The left side of a 76 mm swimming robot needs a body that lifts it, still gives 2 g of lift when its skin is holed, and guides an oar; 20 a year, in water of up to 75 °C. From the tail, the centre plane and the centreline, it lies against a hull flank 6 mm out, with 2.5 mm holes at 41.2 mm, ±12.6 mm high, a nose pocket 4.5 mm wide, 6 mm high and 1.45 mm deep, and inner rails 8 mm wide whose outer faces are 7.5 mm up and down, from 13 to 38 mm. The oar's 2 × 4 mm shaft pivots 53.6 mm forward and 13.5 mm out, from 41° back to 32° forward. Its root hinge, 4.2 mm out, rides on a shuttle from 61.7 back to 47.7 mm, where this body must stop the oar by its socket, 3.8 mm across, from 3 mm below the centreline to 3.8 mm above it, and centred 2.4 mm along the shaft. Behind 37 mm a muscle 12 mm high bows out through it, and it must hold against a pull of about 2 N in use, yet come off for service. The muscle's tip, 7.6 mm wide, pushes the shuttle from 42 to 49 mm, then follows it to 56 mm, and this body must keep it from straying sideways. The right side's body shares the nose pocket, and its hook tips reach 0.8 mm past this flank, at 28 mm above the muscle and at 34 mm below it.

Lift that survives a hole means foam, so I make a 1 mm skin round a chamber that is filled later. Two openings of 10.4 × 4 mm in the inner face let the powder out and the foam in, and have ledges for lids. The body is sintered in PA12 and painted, since sintered nylon leaks.

A notch 13 mm high in the tail clears the muscle. The oar's slot has a throat 3.3 mm wide at the pivot, where the swept shaft takes up 2.65 mm, and flares both ways. Its inner rear wall is the oar's stop.

To come off without screws, the floater has a toe for the nose pocket, two 2 mm pegs for thrust, and two hooks that reach over the rails. The hooks are 1.4 mm thick and lift 0.8 mm over 12.4 mm: 1.1 % strain. Square catches hold them, with about 0.5 mm of slack, so they latch whatever the sintered sizes do. Soft silicone round toe and pegs keeps the seated body from shaking. To take it off, tweezers through the right body's notch lift the barbs, and the silicone tears as the body is prised away.

The part in FreeCAD (millimetres):

```python
"""Left floater."""

import math

import FreeCAD as App
import Part
from FreeCAD import Vector

GLUE, PLAY, LEAD_IN = 0.05, 0.15, 0.3  # bond line of a butt joint, room a side where a piece is pushed into another, entry chamfer
SCATTER = 0.25  # of a sintered size, either way
LENGTH, HALF_HEIGHT = 73.6, 16.8
EGG = [(0, 0), (0.9, 3.8), (2.8, 6.6), (6, 9), (11, 11.1), (18, 12.9), (27, 14.5), (37, 15.8), (46, 16.6), (54, HALF_HEIGHT),
       (60, 16.1), (64, 14.6), (67, 12.4), (69.5, 9.6), (71.5, 6.4), (73, 3), (LENGTH, 0)]
BAND = 12
CROWN = 7
FLANK_DROP = 1.2
TAIL_EXTRA, TAIL_RUN = 1.1, 11  # round the tail, flanks and wall are this much deeper
WINDOW = 8
RAIL_THICK = 1.2
RAIL_GAP = 0.3
PEG_X = 41.2
PEG_Z = 12.6
PEG_D = 2
PEG_LENGTH = 2.5
NECK = 0.8
HINGE_WIDTH = 6
HINGE_FREE = 2.7
KEYHOLE, KEY_WALL, LIP = 2.2, 0.8, 0.45
LIP_GAP = NECK + 2 * SCATTER  # the opening of the keyhole in the oar's socket
BORE = KEYHOLE / 2
SOCKET = BORE + KEY_WALL  # outer radius
LIP_SPREAD = math.degrees(math.asin((LIP_GAP / 2 + LIP) / (BORE + LIP)))
BEAD_AT = HINGE_FREE / 2 + (BORE + LIP) * math.cos(math.radians(LIP_SPREAD))  # from the oar's root hinge to the middle of its socket
DEAD_CENTRE = 54.9
TRUSS_WIDTH = HINGE_WIDTH + 2 * KEY_WALL
OFFSET = 7
STROKE = 14  # the shuttle's way aft, until the oars meet their stops
SHUTTLE_X = DEAD_CENTRE + OFFSET
MUSCLE_HIGH = 12
WEDGE_WIDTH = TRUSS_WIDTH
FLOATER = [(9, 8.7, 7.1), (14, 10.4, 9.3), (22, 12.2, 11.8), (31, 13.7, 13.7), (40, 14.7, 15), (48, 15.2, 15.6),
           (54, 15.2, 15.7), (59, 14.7, 15.2), (63, 13.3, 14), (66, 11.4, 12.2), (68.5, 9, 10.1)]
FLOATER_FACE = BAND / 2 + GLUE
FLOATER_ARC = 68  # a section is an ellipse, cut off at the inner face this many degrees above and below its widest line
FORK_HALF, FORK_INNER, FORK_OUTER, FORK_KNEE = 6.5, 37, 30.5, 12.5
GAP_REAR, GAP_OPEN, GAP_KNEE, GAP_Z, GAP = 47, 54, 59.5, 13.2, 0.8  # a slit between floater and hull, above and below, which tapers to a point at its rear
CAP_REAR, CAP_HALF, CAP_CAMBER, CAP_EDGE, SEAM = 65.3, 10.7, 0.035, 0.5, 0.6
CAP = [(0, 13.7, 73, 7, 75.6), (4, 13.3, 72.3, 7, 74.8), (8, 11.9, 70.2, 6.9, 72.8), (CAP_HALF, 10.2, 68, 6.8, 70.8)]
CHAMBER_REAR, CHAMBER_FRONT, SKIN = 30, 56, 1
LID_X, LID_Z, LID_LENGTH, LID_HIGH, LID_THICK, LID_LEDGE, LID_CORNER = 49.5, 9.1, 12, 5.6, 0.9, 0.8, 1.5
GUIDE_REAR, GUIDE_FRONT, GUIDE_PLAY = 41, 66.3, 0.5  # a raised track on each floater keeps the muscle's tip on the shuttle
SLACK = 2 * SCATTER  # behind toe and barbs, so that they catch whatever the scatter of floater and shell
TOE_THICK = 1.5
TOE_HIGH = 5
TOE_DEPTH = 1.2
HOOK_X, HOOK_WIDTH, HOOK_THICK = (34, 28), 4, 1.4  # upper and lower on the left, the other way round on the right
HOOK_Z = MUSCLE_HIGH / 2 + RAIL_GAP + RAIL_THICK + SCATTER  # a hook's underside
BARB, BARB_LAND, BARB_IN = 0.8, 0.5, 35  # the depth of its square catch, its crest, and the slope of its lead-in
RECESS, RECESS_TOP = 1.4, 10.7  # in each floater's inner face, for the roots of its own hooks and the tips of the other's
RECESS_REAR, RECESS_FRONT = min(HOOK_X) - HOOK_WIDTH / 2 - SLACK, max(HOOK_X) + HOOK_WIDTH / 2 + SLACK
SWEEP, ROOT_X, ROOT_Y, PIVOT_Y = 41, -0.2, 4.2, 13.5  # the root lies ROOT_X from the shuttle's middle
LEVER = PIVOT_Y - ROOT_Y
PIVOT_X = SHUTTLE_X + ROOT_X - LEVER * math.tan(math.radians(SWEEP))
FORWARD = math.degrees(math.atan2(PIVOT_X - (SHUTTLE_X + ROOT_X - STROKE), LEVER))
SHAFT_HIGH = 4
THROAT, SLOT_PLAY, SLOT_KNEE, SLOT_FRONT = 3.3, 0.3, 8.5, 65.6
SLOT_MOUTH = (16.5, 48, 57.7, 5.8)


def polygon(points):
    """A closed wire through the points."""
    return Part.makePolygon(points + points[:1])


def prism(points, way):
    """A polygon drawn out along a vector."""
    return Part.Face(polygon(points)).extrude(way)


def turned(vector, angle):
    """A vector turned about the z axis."""
    return App.Rotation(Vector(0, 0, 1), angle).multVec(vector)


def egg(inset=0.0):
    """The shell's side outline, set in from the crown."""
    points = [Vector(x, 0, z) for x, z in EGG] + [Vector(x, 0, -z) for x, z in EGG[-2:0:-1]]
    runs = [0.0]
    for a, b in zip(points, points[1:] + points[:1]):
        runs.append(runs[-1] + (b - a).Length)
    curve = Part.BSplineCurve()
    curve.interpolate(Points=points, PeriodicFlag=True, Parameters=runs)
    crown = curve.toShape()
    extra = TAIL_EXTRA * min(inset / FLANK_DROP, 1)
    points = [p + crown.tangentAt(u).cross(Vector(0, -inset, 0)) + Vector(extra * max(1 - p.x / TAIL_RUN, 0), 0, 0)
              for p, u in zip(points, runs)]
    outline = Part.BSplineCurve()
    outline.interpolate(Points=points, PeriodicFlag=True, Parameters=runs)
    return Part.Wire([outline.toShape()])


def slab(outline, width):
    """A side outline drawn out across the body, about the centre plane."""
    return Part.Face(outline.translated(Vector(0, -width / 2, 0))).extrude(Vector(0, width, 0))


def zone(x0, x1, width=2 * BAND, z0=-2 * HALF_HEIGHT, z1=2 * HALF_HEIGHT):
    """A length of the body, between two cross planes."""
    return Part.makeBox(x1 - x0, width, z1 - z0, Vector(x0, -width / 2, z0))


def envelope(grow=0.0):
    """The hoop's outside, filled."""
    flanks = ((-BAND / 2 - grow, FLANK_DROP), (-CROWN / 2, 0), (CROWN / 2, 0), (BAND / 2 + grow, FLANK_DROP))
    return Part.makeLoft([egg(drop - grow).translated(Vector(0, -y, 0)) for y, drop in flanks], True, True)


def pod(inset=0.0):
    """The left floater's smooth body, or with an inset the room inside its skin."""
    cut, sections = math.radians(FLOATER_ARC), []
    for x, high, wide in FLOATER:
        depth, rise = (wide - FLOATER_FACE) / (1 - math.cos(cut)), high / math.sin(cut)
        arc = [Vector(x, wide - depth + (depth - inset) * math.cos(cut * k / 4), (rise - inset) * math.sin(cut * k / 4))
               for k in range(-4, 5)]
        curve = Part.BSplineCurve()
        curve.interpolate(Points=arc, Parameters=[float(k) for k in range(9)])
        sections.append(Part.Wire([curve.toShape(), Part.LineSegment(arc[-1], arc[0]).toShape()]))
    return Part.makeLoft(sections, True, False, False, 8)


def nose_cap():
    """The left half of the cap over the nose, filled."""
    sections = []
    for z, wide, x, y, tip in [(-row[0], *row[1:]) for row in CAP[:0:-1]] + CAP:
        rear, crease, seam, corner = Vector(CAP_REAR, wide, z), Vector(x, y, z), Vector(tip, SEAM / 2, z), Vector(CAP_REAR, SEAM / 2, z)
        bulges = [(a + b) * 0.5 + (b - a).cross(Vector(0, 0, -CAP_CAMBER)) for a, b in ((rear, crease), (crease, seam))]
        flank = Part.Circle(rear, bulges[0], crease)
        # the outer rear corner is rounded, between the rear line and the flank
        across = CAP_REAR + CAP_EDGE - flank.Center.x
        middle = flank.Center + Vector(across, math.sqrt((flank.Radius - CAP_EDGE) ** 2 - across ** 2), 0)
        outward = (middle - flank.Center).normalize()
        start, end = Vector(CAP_REAR, middle.y, z), middle + outward * CAP_EDGE
        halfway = middle + (outward + Vector(-1, 0, 0)).normalize() * CAP_EDGE
        curves = [Part.Arc(start, halfway, end), Part.Arc(end, bulges[0], crease), Part.Arc(crease, bulges[1], seam),
                  Part.LineSegment(seam, corner), Part.LineSegment(corner, start)]
        sections.append(Part.Wire([curve.toShape() for curve in curves]))
    cap = Part.makeLoft(sections, True, False, False, 8)
    rim = [edge for edge in cap.Edges if edge.CenterOfMass.x > CAP_REAR + 0.1 and abs(edge.CenterOfMass.z) > CAP_HALF - 0.1
           and edge.CenterOfMass.y > SEAM]
    return cap.makeFillet(CAP_EDGE, rim)


def lid_rooms(grow, start, depth):
    """The outlines of both lids, from start behind the left floater's inner face."""
    length, high = LID_LENGTH + 2 * grow, LID_HIGH + 2 * grow
    rooms = []
    for z in (LID_Z, -LID_Z):
        room = Part.makeBox(length, depth, high, Vector(LID_X - length / 2, FLOATER_FACE + start, z - high / 2))
        corners = [edge for edge in room.Edges if edge.BoundBox.XLength < 0.01 and edge.BoundBox.ZLength < 0.01]
        rooms.append(room.makeFillet(LID_CORNER + grow, corners))
    return Part.makeCompound(rooms)


def fork(grow=0.0):
    """The notch in a floater's tail that clears the bowed muscle and lets the water in."""
    half = FORK_HALF + grow
    outline = Part.Face(polygon([Vector(x, y, 0) for x, y in (
        (0, 0), (FORK_INNER, 0), (FORK_INNER, FLOATER_FACE), (FORK_OUTER, FORK_KNEE), (FORK_OUTER, 2 * BAND), (0, 2 * BAND))]))
    if grow:
        outline = outline.makeOffset2D(grow, join=2)
    return outline.translated(Vector(0, 0, -half)).extrude(Vector(0, 0, 2 * half))


def pivot_slot(grow=0.0):
    """The left oar's slot. Its rear wall is the stop: the shaft's socket meets it when the shuttle has come back by STROKE."""
    rear, front = Vector(PIVOT_X - THROAT / 2, PIVOT_Y, 0), Vector(PIVOT_X + THROAT / 2, PIVOT_Y, 0)
    socket = Vector(SHUTTLE_X + ROOT_X - STROKE, ROOT_Y, 0) + turned(Vector(0, BEAD_AT, 0), -FORWARD)
    wall = turned(socket - rear, -math.degrees(math.asin(SOCKET / (socket - rear).Length)))
    flare = Vector(SLOT_FRONT, ROOT_Y, 0) - front
    rows = [(y, rear.x + wall.x * (y - PIVOT_Y) / wall.y, front.x + flare.x * (y - PIVOT_Y) / flare.y, high + 2 * SLOT_PLAY)
            for y, high in ((ROOT_Y, TRUSS_WIDTH), (SLOT_KNEE, TRUSS_WIDTH), (PIVOT_Y, SHAFT_HIGH))]
    sections = []
    for y, x0, x1, high in [*rows, SLOT_MOUTH]:
        x0, x1, z = x0 - 1.5 * grow, x1 + 1.5 * grow, high / 2 + 1.1 * grow  # the walls slant
        sections.append(polygon([Vector(x0, y, -z), Vector(x1, y, -z), Vector(x1, y, z), Vector(x0, y, z)]))
    return Part.makeLoft(sections, True, True).removeSplitter()


def chamber():
    """The room inside the left floater's skin, up to its lids."""
    room = Part.makeBox(CHAMBER_FRONT - CHAMBER_REAR, BAND, 2 * (GAP_Z - SKIN),
                        Vector(CHAMBER_REAR, FLOATER_FACE + SKIN, SKIN - GAP_Z))
    room = room.common(pod(SKIN))
    room = room.cut(fork(SKIN))
    room = room.cut(pivot_slot(SKIN))
    room = room.cut(zone(RECESS_REAR, RECESS_FRONT + SKIN, 2 * (FLOATER_FACE + RECESS + SKIN)))  # the skin behind the hooks
    room = room.cut(zone(LID_X - LID_LENGTH / 2 - SKIN, CHAMBER_FRONT, 2 * (FLOATER_FACE + LID_THICK + SKIN)))  # and round the lids
    return room.fuse(lid_rooms(-LID_LEDGE, LID_THICK + GLUE, SKIN + GLUE)).removeSplitter()


def floater():
    """The left floater without its hooks."""
    beyond, guide = 2 * BAND, WEDGE_WIDTH / 2 + GUIDE_PLAY

    pegs = []
    for z in (PEG_Z, -PEG_Z):
        peg = Part.makeCylinder(PEG_D / 2, PEG_LENGTH, Vector(PEG_X, FLOATER_FACE, z), Vector(0, -1, 0))
        tip = [edge for edge in peg.Edges if edge.CenterOfMass.y < FLOATER_FACE - PEG_LENGTH + 0.01]
        pegs.append(peg.makeChamfer(LEAD_IN, tip))

    toe = Part.makeBox(BAND, TOE_THICK, TOE_HIGH, Vector(CAP_REAR, SEAM / 2, -TOE_HIGH / 2))
    toe = toe.cut(slab(egg(TOE_DEPTH), BAND))

    side = [(GAP_REAR, GAP_Z), (GAP_KNEE, GAP_Z), (CAP_REAR, CAP_HALF), (CAP_REAR, beyond), (GAP_REAR, beyond)]
    upper, lower = [prism([Vector(x, FLOATER_FACE, way * z) for x, z in side], Vector(0, GAP, 0)) for way in (1, -1)]
    taper = prism([Vector(GAP_REAR, FLOATER_FACE, -beyond), Vector(GAP_OPEN, FLOATER_FACE + GAP, -beyond),
                   Vector(GAP_REAR, FLOATER_FACE + GAP, -beyond)], Vector(0, 0, 2 * beyond))
    slit = Part.makeCompound([upper.cut(taper), lower.cut(taper)])

    track = prism([Vector(x, y, -MUSCLE_HIGH / 2) for x, y in (
        (FORK_INNER, FLOATER_FACE), (GUIDE_REAR, guide), (GUIDE_FRONT, guide), (GUIDE_FRONT + SKIN, FLOATER_FACE + SKIN),
        (FORK_INNER, FLOATER_FACE + SKIN))], Vector(0, 0, MUSCLE_HIGH))

    body = pod().fuse(nose_cap())
    body = body.cut(envelope(PLAY).common(zone(CAP_REAR - 1, LENGTH + 1)).cut(toe))
    body = body.fuse(track)
    body = body.cut(fork())
    body = body.cut(zone(RECESS_REAR, RECESS_FRONT, 2 * (FLOATER_FACE + RECESS), -RECESS_TOP, RECESS_TOP))
    body = body.cut(pivot_slot())
    body = body.cut(slit)
    body = body.cut(lid_rooms(PLAY, 0, LID_THICK + GLUE))
    body = body.cut(chamber())
    return body.fuse(pegs)


def hooks():
    """The left floater's hooks. Each reaches across a rail, and is bent by 1.1% as its barb passes: 5 N put a floater on.

    The catches are square. Hot, wet and without the silicone, the pair holds 11 N, or 5 N with the lowest barbs; swinging the oars forward by hand pulls with 1.9 N.
    """
    root, catch, crest, top = FLOATER_FACE + RECESS, GLUE - WINDOW / 2 - SLACK, HOOK_Z - SCATTER - BARB, HOOK_Z + HOOK_THICK
    tip = catch - BARB_LAND - (HOOK_Z + SCATTER - crest) / math.tan(math.radians(BARB_IN))
    side = [(root, HOOK_Z), (catch, HOOK_Z), (catch, crest), (catch - BARB_LAND, crest), (tip, HOOK_Z + SCATTER),
            (tip, top - LEAD_IN), (tip + LEAD_IN, top), (root, top)]
    return [prism([Vector(x - HOOK_WIDTH / 2, y, way * z) for y, z in side], Vector(HOOK_WIDTH, 0, 0))
            for x, way in zip(HOOK_X, (1, -1))]


result = floater().fuse(hooks()).removeSplitter()
Part.show(result)
```
